You are designing the visible top of a wrist-worn box that spreads air to five tubes. Work from the box's centre on the joint plane, with z up and y toward the fingers.

The base below has corners at (±36, -21.5), (±40.5, 0), (±35, 18.5) and (0, 24), with radii of 5, 40, 8 and 60 mm. A lip 1 mm wide and 1.2 mm high stands on it, 1 mm in from the outline. Four 2.2 mm tapping screws come up through it at x = ±16.4, y = -14.5 and 8.5, and project 4.5 mm.

An 8 mm air rail lies along x on the joint plane; the base supports it at x = ±16.4, and it must not lift. Tubes 6.5 mm across leave forward at x = ±8.2 and ±24.6 and rearward at -24.6. A hose of the same size leaves rearward at +24.6 and has to be gripped. Keep the top within 10 mm of the joint. Volume: 30,000 a year.

The top is in view and the screws come from below, so the cover carries blind bosses. It is injection moulded in black ABS, 8.5 mm high with 2 mm walls and 2 degrees of draft.

Each boss is 4.4 mm across at the joint, with a pilot hole of about 1.75 mm. That gives a 2.2 mm thread something to cut, and leaves 1.3 mm of wall round it. The hole is 6.3 mm deep, so the 4.5 mm of screw never bottoms.

Inside the rim a step 1.3 mm high takes the base's lip with 0.1 mm to spare, and lines up the two halves. Two ribs at x = ±16.4 come down over the rail and trap it against the base's supports, so the rail needs no screws.

The half-ports are 7 mm across for the tubes, and 5.8 mm for the hose, which is squeezed by 0.7 mm. The top has a panel sunk by 0.5 mm, where 1.5 mm of wall is left, inside a border of about 2 mm. Its outer edge is rounded by 1.3 mm.

The part in build123d (millimetres):

```python
"""Box cover."""

import math
from build123d import *

BOX_HALF = ((36, -21.5, 5), (40.5, 0, 40), (35, 18.5, 8))  # corners as x, y, radius
BOX_APEX = (0, 24, 60)
COVER_H, BOX_EDGE_R, PANEL_INSET, PANEL_DEPTH = 8.5, 1.3, 2.3, 0.5
BOX_WALL = 2
BOX_DRAFT = 2
LIP_H = 1.2
LIP_W = 1
PORT_D = 7
PORT_PITCH = 16.4
HOSE_GRIP_D = 5.8
FRONT_PORTS = {name: (k - 1.5) * PORT_PITCH for k, name in enumerate(("index", "middle", "ring", "little"))}
REAR_PORTS = {"thumb": -1.5 * PORT_PITCH, "supply": 1.5 * PORT_PITCH}
RAIL_D = 8
RAIL_L = 59
SCREWS = [(x, y) for x in (-PORT_PITCH, PORT_PITCH) for y in (-14.5, 8.5)]
SCREW_D = 2.2
PILOT_D = 1.75
SADDLE_T = 1.25


def rounded(corners):
    """A flat outline from corners x, y, radius."""
    with BuildSketch() as outline:
        with BuildLine():
            Polyline([c[:2] for c in corners], close=True)
        make_face()
        for x, y, radius in corners:
            if radius:
                fillet(outline.vertices().sort_by_distance((x, y, 0))[0], radius)
    return outline.sketch


PORTS = [Pos(x, 0, 0) for x in FRONT_PORTS.values()] + [Pos(x, 0, 0) * Rot(0, 0, 180) for x in REAR_PORTS.values()]


def box_outline(inset=0.0):
    outline = rounded([*BOX_HALF, BOX_APEX, *[(-x, y, r) for x, y, r in BOX_HALF[::-1]]])
    return Face(outline.face().outer_wire().offset_2d(-inset)) if inset else outline.face()


def box_body(height, inset=0.0):
    """The cover's or, with a negative height, the base's outside; with an inset, the room in it."""
    outline = box_outline(inset)
    with BuildPart() as part:
        extrude(outline, amount=abs(height) - inset, dir=(0, 0, math.copysign(1, height)))
        draft([f for f in part.faces() if abs(f.normal_at().Z) < 0.1], Plane.XY if height > 0 else -Plane.XY, BOX_DRAFT)
        fillet(part.faces().sort_by(Axis.Z)[-(height > 0)].edges(), 0.6 if inset else BOX_EDGE_R)
    return part.part


def port_holes():
    with BuildPart() as part:
        for port in PORTS:
            diameter = HOSE_GRIP_D if port is PORTS[-1] else PORT_D
            with Locations(port * Pos(0, 22, 0)):
                Cylinder(diameter / 2, 14, rotation=(90, 0, 0))
                Box(diameter, 14, 2 * LIP_H + 0.4)
    return part.part


def saddles(height):
    """Two ribs that hold the manifold's rail."""
    with BuildPart() as part:
        with BuildSketch():
            with GridLocations(2 * PORT_PITCH, 1, 2, 1):
                Rectangle(SADDLE_T - 0.15, RAIL_D + 6)
        extrude(amount=height, taper=-0.6)
        Cylinder(RAIL_D / 2 + 0.1, RAIL_L, rotation=(0, 90, 0), mode=Mode.SUBTRACT)
    return part.part


def cover_skin():
    body, panel = box_body(COVER_H), box_outline(PANEL_INSET)
    with BuildPart() as part:
        add(body)
        extrude(Pos(0, 0, COVER_H) * panel, amount=PANEL_DEPTH, dir=(0, 0, -1), mode=Mode.SUBTRACT)
    return part.part


roof = COVER_H - BOX_WALL
skin, room, rebate, ports, ribs = cover_skin(), box_body(COVER_H, BOX_WALL), box_outline(BOX_WALL - LIP_W - 0.1), port_holes(), saddles(roof + 0.1)
with BuildPart() as part:
    add(skin)
    add(room, mode=Mode.SUBTRACT)
    extrude(rebate, amount=LIP_H + 0.1, dir=(0, 0, 1), mode=Mode.SUBTRACT)
    add(ports, mode=Mode.SUBTRACT)
    add(ribs)
    with Locations(*SCREWS):
        Cone(SCREW_D, SCREW_D + 0.1, roof + 0.1, align=(Align.CENTER, Align.CENTER, Align.MIN))
        Cone(PILOT_D / 2 + 0.03, PILOT_D / 2 - 0.03, roof - 0.2, align=(Align.CENTER, Align.CENTER, Align.MIN), mode=Mode.SUBTRACT)

result = part.part
```
